A flat servo motor has two stators of twelve teeth, and this piece is one tooth's root with its share of the yoke; we need 14,400 a year. It leads 0.9 mWb at 250 Hz from a separate tooth shoe sideways into its neighbours at 30° pitch, at about 117 °C, under 38 N sideways and 270 N of pull. Measured from the shoe's face at the air gap, the shoe ends at 8 mm, coil and insulation need the room down to 12.7 mm, and the housing's floor lies at 18.7 mm, with a seat of 86.05 mm radius and one M4 thread at radius 67.5; the coil former's opening is a rounded triangle with corner centres at (0, 45) and (±8.3, 75.9) from the shaft and 4.7 mm corners, and a 66 mm ring must pass through the middle.

The flux comes down the tooth and turns sideways. Sheets stacked along the radius could carry it both ways, but the tooth widens outward and has round corners, so almost every sheet would need its own width. A soft magnetic composite, listed as sintered steel but only pressed and cured so that its grains stay insulated, carries it both ways and keeps eddy currents low at 250 Hz. Pressing also gives the finished shape at 14,400 a year.

The yoke is a 30° sector from radius 36 to 86, with 0.1 mm between neighbours. It is 6 mm thick: half the flux through 50 x 6 mm makes 1.5 T. The tooth follows the former's opening with 0.2 mm of play. Its 682 mm², less the screw hole, carries 1.35 T.

Two tapered pips, 4 mm across and 1 mm high at radii 48 and 75.5, locate the shoe, so one M4 screw through a 4.5 mm hole can hold both pieces. Every step faces along the press stroke.

The part in build123d (millimetres):

```python
"""Stator segment. Yoke and tooth root. In the segment, the shoe and the former z = 0 is the shoe's face at the air gap."""

import math
from build123d import *

FIN_R = 120
FLOOR_H = 22.5
DISC_T = 6
AIR_GAP = 0.8
TOOTH_ANGLES = range(0, 360, 30)
SLOT_ANGLE = TOOTH_ANGLES.step / 2
YOKE_IN_R, YOKE_OUT_R, YOKE_T, YOKE_JOINT = 36, 86, 6, 0.1
TOOTH_NOSE_R, TOOTH_SIDE, TOOTH_ROUND = 45, 32, 4.5
TOOTH_FACE = DISC_T / 2 + AIR_GAP
SEGMENT_H = FLOOR_H - TOOTH_FACE
TOOTH_H = SEGMENT_H - YOKE_T
SHOE_H = 8
PIP_RADII = (48, 75.5)
PIP_D = 4
PIP_H = 1
PIP_DRAFT = 10
TOOTH_SCREW_R = 67.5
STANDING, UPWARD = (Align.CENTER, Align.CENTER, Align.MIN), (180, 0, 0)
CLEARANCE = {3: 3.4, 4: 4.5, 5: 5.5, 8: 9}


def slope(degrees):
    return math.tan(math.radians(degrees))


def spot(radius, angle):
    """A place on a circle; the angle counts from the top."""
    return (-radius * math.sin(math.radians(angle)), radius * math.cos(math.radians(angle)))


def outline(*corners):
    """A face through corners (x, y), or (x, y, radius) where they are rounded."""
    with BuildSketch(mode=Mode.PRIVATE) as sketch:
        with BuildLine():
            Polyline(*[c[:2] for c in corners], close=True)
        make_face()
        for x, y, radius in [c for c in corners if len(c) == 3]:
            fillet(sketch.vertices().sort_by_distance((x, y, 0))[0], radius)
    return sketch.sketch


def wedge(half_angle, inset):
    """A sector about +Y whose flanks are set in."""
    tip = inset / math.sin(math.radians(half_angle))
    return outline((0, tip), (FIN_R * slope(half_angle), tip + FIN_R), (-FIN_R * slope(half_angle), tip + FIN_R))


def tooth_corners():
    """Centres of the tooth's three round corners; its flanks run along the slots."""
    x, y = spot(TOOTH_SIDE, -SLOT_ANGLE)
    return [(0, TOOTH_NOSE_R), (x, TOOTH_NOSE_R + y), (-x, TOOTH_NOSE_R + y)]


def tooth_face(radius):
    with BuildSketch(mode=Mode.PRIVATE) as face:
        Polygon(*tooth_corners(), align=None)
        offset(amount=radius)
    return face.sketch


def yoke_face():
    with BuildSketch(mode=Mode.PRIVATE) as face:
        Circle(YOKE_OUT_R)
        Circle(YOKE_IN_R, mode=Mode.SUBTRACT)
        add(wedge(TOOTH_ANGLES.step / 2, YOKE_JOINT / 2), mode=Mode.INTERSECT)
        fillet(face.vertices(), 0.8)
    return face.sketch


def pips(play=0.0):
    """The segment's pips or, with play, the shoe's dimples."""
    foot, height = (PIP_D + play) / 2, PIP_H + 2 * play
    with BuildPart(mode=Mode.PRIVATE) as cones:
        with Locations([Location((0, r, SHOE_H), UPWARD) for r in PIP_RADII]):
            Cone(foot, foot - height * slope(PIP_DRAFT), height, align=STANDING)
    return cones.part


with BuildPart() as segment:
    extrude(Pos(0, 0, SHOE_H) * tooth_face(TOOTH_ROUND), TOOTH_H - SHOE_H)
    extrude(Pos(0, 0, TOOTH_H) * yoke_face(), YOKE_T)
    add(pips())
    with Locations((0, TOOTH_SCREW_R)):
        Hole(CLEARANCE[4] / 2)

result = segment.part
```
